The hollow shin of a toy robot's left leg flares over its foot. This is its outer half, in orange. Positions are (forward, up) from the ankle pin; depths are outward from the seam.

- Ankle pin: 3 mm steel, 48 mm long, centred on the seam, loose endways. The foot has a flat at 18 mm depth and swings 7.7° each way.
- Thigh: its lower end is about 12 mm deep, with 4.4 mm holes at (−18, 51) and (−1, 51).
- Inner half: its edge reaches from −27 to 13 at the top and −38 to 27 low down. It brings 2.6 mm tapping screws at (10.2, 50) and (−28.7, 24), and 1.9 mm dowels, 3 mm long, at (16.5, 18) and (−31, 12).
- A spoked disc, 27.8 mm across with a central 5 mm peg, is to sit at (−6, 16).
- A link 3 mm thick runs in the seam plane, 20 mm behind the pin.
- One leg may carry the whole 5.4 N. 100,000 a year.

The shin is about 26 mm deep at the ankle, but the foot's flat is only 18 mm out. Held in the wall alone, the pin would stand free over that gap. A boss therefore reaches in to 18.25 mm, 0.25 mm from the flat, and holds the pin in a 3.1 mm hole. The hole ends blind at 24.3 mm, so the wall keeps the pin in and hides it.

The rest is a shell of orange ABS, moulded in one straight pull. It is about 1 mm thick, also behind its raised plates, which are hollowed from inside, along the pull. Solid, they would be up to 2.7 mm thick at the back and 2.9 mm at the kneecap, which would sink and take some eight times as long to cool. Only the ridges, 0.5 mm high, are left solid. Solid pegs for the thigh would leave sink marks too, so they are cored 2.4 mm wide up to the wall. Screw bosses have 2.1 mm pilot holes, and two more bosses take the dowels. All four run up to the wall, behind the hollowed plates too, since a gap there would catch the mould's core. Two 4.2 mm pegs lock into the thigh's holes. A rib keeps the link from buckling, with 0.25 mm of play.

The disc lies in a round recess, 28.3 mm across. Its floor leans 15° with the flare, so the disc sits evenly from top to bottom. But the shin also curves from front to back. With a floor 0.7 mm deep in the middle, the shell would drop up to 1 mm below it at the front and rear: the recess would be open there, and the disc's edge would stand clear of the shell. The floor is therefore 2.2 mm deep in the middle, which leaves a rim of about 0.5 mm where the shell is lowest. A 5.3 mm hole takes its peg, and six windows beneath it save material where nobody sees.

The model, in CadQuery:

```python
"""Left outer shin.

x is forward and y up from the floor; the ankle pin is at (15, 36), not at the origin.
It is drawn as the right one, with +z outward from the seam, and mirrored at the end, so the result lies toward -z.
"""

import math
import cadquery as cq

WALL = 1
DRAFT = 1.5  # degrees, on faces that show
RIB_DRAFT = 0.6  # degrees, on ribs, bosses and wells
SHUT_OFF = 3  # degrees, on the edges of openings where the halves of the mould shut on each other
RIB = 0.9
LEAD_IN = 0.4  # chamfer at the mouth of a hole
S = "smooth"  # marks a point that an outline passes without a corner
PILOT_D, BOSS_D = 2.1, 5.2
DOWEL_D = 2  # pins that locate one half on the other
LEG_L, LINK_BACK = 104, 20  # the parallelogram that keeps a sole level; the weight stays between its two pins
ANKLE = (15, 36)
HIP = (ANKLE[0], ANKLE[1] + LEG_L)
LINK_HIP = (HIP[0] - LINK_BACK, HIP[1])
PIN_HOLE_D = 3.1
PIN_BOSS_D = 5.5
ARM_PEG_D = 4.2
KNEE_PEGS = [(-3, 87), (14, 87)]
SHIN = ((23, -24, 44, 29.7, 0.62), (33, -23.3, 43, 27.5, 0.65), (45, -22.5, 41, 23, 0.7), (58, -19, 35.5, 19.5, 0.72), (73, -14.5, 31, 17, 0.78), (82, -13.5, 29.7, 16, 0.82), (97, -12.3, 27.7, 14.2, 0.85), (110, -13.9, 28, 14.9, 0.85))
SHIN_CUT = [(-30, 40.7), (-12, 36.8, S), (3.2, 27.3), (10, 24.7, S), (17.7, 27.2), (32.3, 40.3), (50, 48), (50, 96), (22, 93.4), (10, 95.5, S), (-4, 96), (-30, 111)]
SHIN_SCREWS = [(25.2, 86), (-13.7, 60)]
SHIN_DOWELS = [(31.5, 54), (-16, 48)]
KNEECAP = [(-1.1, 107.2), (1, 107.2), (5, 102, S), (7.7, 90), (5.5, 78, S), (-1.1, 68)]
SHIN_FRONT = ((0.7, [(0, 60.5), (7.5, 60), (10, 39)]), (1.4, [(3.7, 77), (4.4, 58), (2.2, 52), (0, 51)]))
SHIN_BACK = ((0.7, [(0, 72.5), (8.7, 72), (12, 47), (8.5, 42.5), (0, 42)]), (1.2, [(0, 71.7), (4.5, 71.4), (5.9, 60), (0, 60)]), (1.7, [(0, 60.5), (6, 60.5), (7.5, 48), (5.3, 44.5), (0, 44)]))
SHIN_CALF = [(-20, 105), (-5, 99), (10, 88, S), (19, 76), (14, 77.3), (1, 77.3), (-20, 74.5)]
SHIN_CALF_ROOM = [(-20, 109), (-5.7, 97.7), (8, 88, S), (15.3, 78.6), (1, 78.6), (-20, 75.8)]
CHEVRON, CHEVRONS, CHEVRON_PITCH = [(0, 67.3), (5.6, 69.7), (5.6, 70.7), (0, 68.3)], 3, 2.5  # over the disc
SHIN_HEM = [(-11, 42.3), (0.5, 33.7), (7, 30.8), (13.5, 31.5), (26, 40.5), (35, 46.8)]  # the ridge along the skirt
SHIN_PLATES = ([(15, 84), (23, 76), (31, 63), (29, 59), (23, 60, S), (18, 70)], [(24, 56), (29.5, 56), (32.5, 47), (26.5, 44)])
PLATE_EDGE = 1.3  # from the edge of a bevelled plate to the hollow behind it
DISC = (9, 52)
DISC_D = 28
DISC_SEAT_H = 18.8  # deep enough to lie under the shell's surface at the disc's front and rear too
DISC_LEAN = 0.27
DISC_PEG_D = 5
LINK_T = 3
LINK_PLAY = 0.25
SHIN_GUIDE = 67
ANKLE_PAD_X = 18
ANKLE_PIN_L = 48


def cache(function):
    """Keeps the results of a function that is asked the same thing often."""
    known = {}

    def cached(*args):
        if args not in known:
            known[args] = function(*args)
        return known[args]

    return cached


def tan(degrees):
    return math.tan(math.radians(degrees))


def polar(centre, r, degrees):
    return (centre[0] + r * math.cos(math.radians(degrees)), centre[1] + r * math.sin(math.radians(degrees)))


def bearing(a, b):
    return math.degrees(math.atan2(b[1] - a[1], b[0] - a[0]))


def flipped(outline):
    return [(-p[0], *p[1:]) for p in reversed(outline)]


def both(half):
    """A symmetric outline from its right half."""
    return half + flipped([p for p in half if p[0]])


def moved(outline, du, dv=0):
    return [(p[0] + du, p[1] + dv, *p[2:]) for p in outline]


def rect(u0, u1, v0, v1):
    return [(u0, v0), (u1, v0), (u1, v1), (u0, v1)]


def inset(outline, d):
    """The outline with every side moved inward by d."""
    count = len(outline)
    turn = math.copysign(1, sum(outline[i - 1][0] * p[1] - p[0] * outline[i - 1][1] for i, p in enumerate(outline)))
    out = []
    for i, p in enumerate(outline):
        a, b = (polar((0, 0), turn, bearing(*side) + 90) for side in ((outline[i - 1], p), (p, outline[(i + 1) % count])))
        mitre = d / max(1 + a[0] * b[0] + a[1] * b[1], 0.15)
        out.append((p[0] + mitre * (a[0] + b[0]), p[1] + mitre * (a[1] + b[1]), *p[2:]))
    return out


def sides(outline, h):
    """The edges of an outline at h, which is a height or a function of v."""
    points = [cq.Vector(p[0], p[1], h(p[1]) if callable(h) else h) for p in outline]
    corners = [i for i, p in enumerate(outline) if len(p) == 2]
    runs = [(points * 2)[a : b + 1] for a, b in zip(corners, corners[1:] + [corners[0] + len(points)])]
    return [cq.Edge.makeLine(*run) if len(run) == 2 else cq.Edge.makeThreePointArc(*run) if len(run) == 3 else cq.Edge.makeSpline(run) for run in runs]


def face(edges):
    return cq.Face.makeFromWires(cq.Wire.assembleEdges(edges))


def flank(low, high):
    """The face between two edges: flat if they lie in one plane, and ruled if not."""
    a, b, c, d = low.startPoint(), low.endPoint(), high.endPoint(), high.startPoint()
    if low.geomType() == "LINE" and abs((b - a).cross(d - a).normalized().dot(c - a)) < 1e-8:
        return cq.Face.makeFromWires(cq.Wire.makePolygon([a, b, c, d], close=True))
    return cq.Face.makeRuledSurface(low, high)


def stack(*levels):
    """A solid through (outline, h) levels."""
    edges = [sides(outline, h) for outline, h in levels]
    flanks = [flank(*pair) for low, high in zip(edges, edges[1:]) for pair in zip(low, high)]
    return cq.Solid.makeSolid(cq.Shell.makeShell([face(edges[0]), *flanks, face(edges[-1])]))


def prism(outline, h0, h1, draft=0):
    """True to the outline at h0, and narrower by the draft toward h1; wider, if the draft is negative."""
    if not draft:
        return cq.Solid.extrudeLinear(face(sides(outline, h0)), cq.Vector(0, 0, h1 - h0))
    return stack((outline, h0), (inset(outline, abs(h1 - h0) * tan(draft)), h1))


def cone(at, d, h0, h1, draft=0):
    """The same for a circle of diameter d."""
    place = cq.Location(cq.Plane((at[0], at[1], h0), (0.6, 0.8, 0), (0, 0, h1 - h0)))
    length = abs(h1 - h0)
    solid = cq.Solid.makeCone(d / 2, d / 2 - length * tan(draft), length) if draft else cq.Solid.makeCylinder(d / 2, length)
    return solid.moved(place)


def lead_in(at, d, h, way):
    """The chamfer of a hole that has its mouth at h and runs that way from it."""
    return cone(at, d + 2 * LEAD_IN + 0.1, h - way * 0.05, h + way * (LEAD_IN + 0.1), 45)


def root(grow):
    """Bodies begin a little under the parting, each at a depth of its own."""
    return -2 + 0.3 * grow


def group(solids):
    return cq.Workplane().newObject(solids)


@cache
def slopes(rows):
    """How fast each size changes at each row; not at all where it turns back."""
    chords = [[(q - p) / (b[0] - a[0]) for p, q in zip(a, b)] for a, b in zip(rows, rows[1:])]
    return [[2 * p * q / (p + q) if p * q > 0 else 0 for p, q in zip(a, b)] for a, b in zip(chords[:1] + chords, chords + chords[-1:])]


def eased(rows, v):
    """The row at v, on curves that pass through the given rows and never overshoot them."""
    v = min(max(v, rows[0][0]), rows[-1][0])
    i = max(k for k in range(len(rows) - 1) if rows[k][0] <= v)
    step = rows[i + 1][0] - rows[i][0]
    t = (v - rows[i][0]) / step
    ends = zip(*rows[i : i + 2], *slopes(rows)[i : i + 2])
    return [a + t * t * (3 - 2 * t) * (b - a) + step * t * (1 - t) * ((1 - t) * p - t * q) for a, b, p, q in ends][1:]


@cache
def section(rows, v, grow):
    """The row at v of the skin that lies grow outside the given one."""
    near = [(eased(rows, v + grow * math.sin(a / 8)), grow * math.cos(a / 8)) for a in range(-12, 13)]
    most = max if grow > 0 else min
    return -most(r - row[0] for row, r in near), most(row[1] + r for row, r in near), most(row[2] + r for row, r in near), eased(rows, v)[3]


def arch(rows, v, grow, t):
    """The point (u, h) of a section, from t = -1 at one foot over its crown at 0 to the other foot at 1."""
    u0, u1, h, full = section(rows, v, grow)
    s, base = abs(t), root(grow)
    out, up = (3 * a * (1 - a) ** 2 * full + 3 * a * a * (1 - a) + a**3 for a in (s, 1 - s))
    rise = base + (h - base) * up
    return (u0 + u1) / 2 + math.copysign(out, t) * ((u1 - u0) / 2 - rise * tan(DRAFT)), rise


def height(rows, u, v, grow=0):
    lo, hi = -1, 1
    for _ in range(14):
        lo, hi = ((lo + hi) / 2, hi) if arch(rows, v, grow, (lo + hi) / 2)[0] < u else (lo, (lo + hi) / 2)
    return arch(rows, v, grow, lo)[1]


@cache
def skin(rows, grow=0):
    """The smooth half body through rows; its flat ends lean in by the draft."""
    fine = [rows[0][0] - grow + (rows[-1][0] - rows[0][0] + 2 * grow) * i / 200 for i in range(201)]
    run = [0]
    for a, b in zip(fine, fine[1:]):
        run.append(run[-1] + math.hypot(b - a, max(abs(p - q) for p, q in zip(section(rows, a, grow)[:3], section(rows, b, grow)))))
    count, arches = 3 * len(rows), []
    for i in range(count + 1):
        v = min(zip(run, fine), key=lambda pair: abs(pair[0] - run[-1] * i / count))[1]
        shear = tan(DRAFT) * (1 - 2 * i / count)
        arches.append([cq.Vector(u, v + shear * h, h) for u, h in (arch(rows, v, grow, k / 8) for k in range(-8, 9))])
    dome = cq.Face.makeSplineApprox(arches, tol=0.02, minDeg=3, maxDeg=3)
    rim = sorted(dome.Edges(), key=lambda edge: edge.positionAt(0.5).z)
    feet, ends = rim[:2], rim[2:]
    sills = [cq.Edge.makeLine(end.startPoint(), end.endPoint()) for end in ends]
    return cq.Solid.makeSolid(cq.Shell.makeShell([dome, face(feet + sills), *[face(pair) for pair in zip(ends, sills)]]))


def stamps(rows, rise, outlines, bevel=0.5):
    """Drafted prisms that pass through the skin from under it to over rise."""
    out = []
    for outline in outlines:
        spots = [(p[0] + (q[0] - p[0]) * t, p[1] + (q[1] - p[1]) * t) for p in outline for q in outline for t in (0, 0.5)]
        low = min(height(rows, *p) for p in set(spots)) - 1.7
        high = max(height(rows, *p, rise) for p in set(spots)) + 1.7
        low, spread = low if low > 2 else -1.1, max(bevel, (high - low) * tan(1))
        out.append(stack((inset(outline, -spread * 0.6), low), (inset(outline, spread * 0.4), high)))
    return out


def relief(rows, rise, *outlines):
    """Plates that follow the skin and stand rise above it."""
    return [plate for stamp in stamps(rows, rise, outlines) for plate in skin(rows, rise).intersect(stamp).Solids()]


def pocket(rows, rise, outline):
    """The hollow behind a plate, which keeps the wall even."""
    return skin(rows, rise - WALL).intersect(prism(outline, -3, 55, RIB_DRAFT))


def endways(solid):
    """Turns a solid drawn in (h, v) to lie along the limb's front and back."""
    return solid.moved(cq.Location(cq.Plane.named("ZY")))


def end_stamp(outline):
    """A prism through the front of a limb; its outline is in (h, v)."""
    return endways(prism(outline, -ANKLE[0], -70))


def end_relief(rows, rise, way, outline):
    """A plate with bevelled edges where the skin meets the parting, toward +u (1) or -u (-1); its outline is in (h, v)."""
    lo, hi = min(p[1] for p in outline), max(p[1] for p in outline)
    u0, u1 = (eased(rows, v)[way > 0] for v in (lo, hi))

    def level(out):
        return lambda v: -u0 - (u1 - u0) * (v - lo) / (hi - lo) - way * out

    return skin(rows, rise).intersect(endways(stack((inset(outline, -2.6), level(-8)), (inset(outline, 1), level(3)))))


def end_pocket(rows, rise, way, outline):
    """The hollow behind a plate at the front or back, open at the parting for the core; each begins at a place of its own inside the shell."""
    return skin(rows, rise - WALL).intersect(endways(prism(outline, -way * rise, -way * 70)))


def boss(at, d=BOSS_D):
    return cone(at, d, 0, 70, -RIB_DRAFT)


def pilot(at, floor):
    return cone(at, PILOT_D + 0.1, -1, floor, RIB_DRAFT)


def dowel_boss(at):
    return boss(at, DOWEL_D + 2 * RIB)


def dowel_hole(at, floor):
    return cone(at, DOWEL_D, 0, floor, RIB_DRAFT)


def link_guide(v):
    return prism(rect(LINK_HIP[0] - 2.5, LINK_HIP[0] + 2.5, v, v + RIB), LINK_T / 2 + LINK_PLAY, 70, -RIB_DRAFT)


def leaning(d, h0, h1, at=DISC):
    """A round slab between two faces that lean with the flare of the shin."""
    fall = d * DISC_LEAN
    slab = (
        cq.Workplane("YZ", origin=(at[0], at[1], 0))
        .polyline([(-d, h0 + fall), (d, h0 - fall), (d, h1 - fall), (-d, h1 + fall)])
        .close()
        .extrude(d, both=True)
    )
    return cone(at, d, h0 - 10, h1 + 10).intersect(slab.val())


def shin_room():
    """The hollow of the shell, with those behind its plates and kneecap."""
    side_rooms = [pocket(SHIN, 0.9, outline) for outline in (SHIN_CALF_ROOM, *[inset(plate, PLATE_EDGE) for plate in SHIN_PLATES])]
    end_rooms = [end_pocket(SHIN, rise, way, inset(both(half), PLATE_EDGE)) for way, plates in ((1, SHIN_FRONT), (-1, SHIN_BACK)) for rise, half in plates]
    return skin(SHIN, -WALL).fuse(*side_rooms, *end_rooms, end_pocket(SHIN, 1.9, 1, inset(KNEECAP, WALL)))


def shin_blank(fittings):
    """A half with these bosses, which run up to the wall. The ankle's boss reaches in to the flat of the foot."""
    ankle_face = ANKLE_PAD_X + 0.25
    knee = [cone(at, ARM_PEG_D, 8.8, 40, -RIB_DRAFT).cut(cone(at, ARM_PEG_D - 2 * RIB, 8, 41, RIB_DRAFT)) for at in KNEE_PEGS]  # cored up to the wall
    room = shin_room().cut(
        leaning(DISC_D + 0.3 + 2 * WALL, DISC_SEAT_H - WALL, 40),
        cone(ANKLE, PIN_BOSS_D + 0.5, ankle_face, 40, -DRAFT),
        link_guide(SHIN_GUIDE),
        *knee,
        *fittings,
    )
    return (
        cq.Workplane(obj=skin(SHIN))
        .union(group(relief(SHIN, 0.9, SHIN_CALF, *SHIN_PLATES)))
        .union(group(relief(SHIN, 0.5, SHIN_HEM + moved(SHIN_HEM, 0, -2)[::-1], *[moved(both(CHEVRON), DISC[0] - 1.5, i * CHEVRON_PITCH) for i in range(CHEVRONS)])))
        .union(group([end_relief(SHIN, rise, way, both(half)) for way, plates in ((1, SHIN_FRONT), (-1, SHIN_BACK)) for rise, half in plates]))
        .intersect(group([prism(SHIN_CUT, -3, 60, SHUT_OFF)]))
        .union(group([skin(SHIN, 1.9).intersect(end_stamp(KNEECAP))]))
        .cut(group([room]))
        .intersect(cq.Workplane("XY").box(400, 400, 100, centered=(True, True, False)))
        .cut(group([leaning(DISC_D + 0.3, DISC_SEAT_H, 40), cone(DISC, DISC_PEG_D + 0.3, 10, 40), cone(ANKLE, PIN_HOLE_D, ankle_face, ANKLE_PIN_L / 2 + 0.3), lead_in(ANKLE, PIN_HOLE_D, ankle_face, 1)]))
        .cut(group([cone(polar(DISC, 8.3, a), 7, 10, 40) for a in range(0, 360, 60)]))  # windows under the disc
    )


def make_right_outer_shin():
    fittings = [*[boss(at) for at in SHIN_SCREWS], *[dowel_boss(at) for at in SHIN_DOWELS]]
    pilots = [pilot(at, height(SHIN, *at, -WALL) - 0.5) for at in SHIN_SCREWS]
    dowel_holes = [dowel_hole(at, height(SHIN, *at, -WALL) - 1.5) for at in SHIN_DOWELS]
    return shin_blank(fittings).cut(group(pilots + dowel_holes))


part = make_right_outer_shin()

result = part.mirror("XY")
```
